This part is the outer skin of a countertop waffle baker: it carries two baking heads and covers the electrics, among batter and wet cloths. Measure from the front face, the counter and the centreline. Each head, at 123.5 mm left or right, bolts to a plane 25° from upright whose reference point lies 274.3 mm back and 100.5 mm up. Its M5 studs sit at ±11 mm, 21.5 mm below and 23.5 mm above that point along the slope; 13 mm wire spigots sit at ±104.5 mm. Two 11.9 mm switch bushes go at ±222 mm, 41 mm up the slope. Each head also presses 270 N on a level surface 44 mm up, 125.7 mm back, over a separate stiffener. A bottom panel closes the body 9.5 mm up and a rear panel 347.8 mm back, both removable. Separate side panels fit inside. The bay is 560 mm wide, and 2,000 are needed a year.

Batter lands on the deck and runs down the wall, so I want no seam there. Front, deck, sloping wall and top become one strip of 1.2 mm stainless 304, 502 mm wide, laser-cut and folded five times. Press tools for a drawn body would be hard to pay back at 2,000 a year.

Every inside radius is 1.2 mm, so one brake tool makes all the bends. At the bottom front the sheet returns 18 mm, and at the top rear it turns down to a lip 16 mm deep. These give the removable panels something to screw to, with one hole in each.

The wall's holes leave room for welding and folding errors: 6 mm for the M5 studs, 13.3 mm for the spigots and 12.3 mm for the switch bushes. The sheet alone would bend under 270 N at one point, so it relies on the stiffener below and stays thin.

The model, in CadQuery:

```python
"""Cabinet."""

from math import cos, radians, sin, tan
import cadquery as cq

WIDTH, DEPTH, FLOOR, DECK, TOP = 502, 349, 9.5, 44, 166
WALL_FOOT, TILT = 248, 25
SHEET = 1.2
LIP = 16
RETURN = 18
BACK = DEPTH - SHEET
SWITCH_X = 222
SWITCH_S = 41
SWITCH_HOLE = 12.3
PILOT = 2.7
CLEAR = 4.8
FRONT_SCREW, TOP_SCREW = (0, 11), (0, TOP - 9)
HEAD_X = 123.5
JOINT = 118
REACH = 41.5
STUD_X = 11
STUD_S = (-21.5, 23.5)
STUDS = [(x, s) for x in (-STUD_X, STUD_X) for s in STUD_S]
STUD_CLEAR = 6
COLLAR_X = 104.5
COLLAR_SPIGOT = 13


def wall_point(z, inset=0):
    """(y, z) on the sloping wall, or inset behind its face."""
    return WALL_FOOT + (z - DECK) * tan(radians(TILT)) + inset / cos(radians(TILT)), z


NORMAL = cq.Vector(0, -cos(radians(TILT)), sin(radians(TILT)))
HINGE_Y = wall_point(JOINT, -REACH)[0]
WALL = cq.Plane(cq.Vector(0, HINGE_Y, JOINT) - NORMAL * REACH, xDir=(1, 0, 0), normal=NORMAL)


def skin(d):
    """(y, z) corners of the folded sheet, at depth d below its outer face."""
    return [(RETURN, FLOOR - SHEET + d), (d, FLOOR - SHEET + d), (d, DECK - d),
            wall_point(DECK - d, d), wall_point(TOP - d, d),
            (BACK - d, TOP - d), (BACK - d, TOP - LIP)]


def at(points):
    """Filter for the edges along X that pass through these (y, z) points."""
    return lambda e: any((e.Center() - cq.Vector(0, y, z)).Length < 0.01 for y, z in points)


outer, inner = skin(0), skin(SHEET)
# The sheet folds the other way where the deck meets the wall
wide = outer[1:3] + [inner[3]] + outer[4:6]
tight = inner[1:3] + [outer[3]] + inner[4:6]

part = (
    cq.Workplane("YZ", origin=(-WIDTH / 2, 0, 0))
    .polyline(outer + inner[::-1]).close()
    .extrude(WIDTH)
    .edges("|X").filter(at(wide)).fillet(2 * SHEET)
    .edges("|X").filter(at(tight)).fillet(SHEET)
)

heads = (-HEAD_X, HEAD_X)
studs = (
    cq.Workplane(WALL)
    .pushPoints([(head + x, s) for head in heads for x, s in STUDS])
    .circle(STUD_CLEAR / 2)
    .extrude(-SHEET)
)
collars = (
    cq.Workplane(WALL)
    .pushPoints([(head + x, 0) for head in heads for x in (-COLLAR_X, COLLAR_X)])
    .circle(COLLAR_SPIGOT / 2 + 0.15)
    .extrude(-SHEET)
)
switches = (
    cq.Workplane(WALL)
    .pushPoints([(-SWITCH_X, SWITCH_S), (SWITCH_X, SWITCH_S)])
    .circle(SWITCH_HOLE / 2)
    .extrude(-SHEET)
)
front_screw = (
    cq.Workplane("XY", origin=(*FRONT_SCREW, FLOOR))
    .circle(CLEAR / 2)
    .extrude(-SHEET)
)
top_screw = (
    cq.Workplane("XZ", origin=(0, BACK, 0))
    .center(*TOP_SCREW)
    .circle(PILOT / 2)
    .extrude(SHEET)
)

result = part.cut(studs).cut(collars).cut(switches).cut(front_screw).cut(top_screw)
```
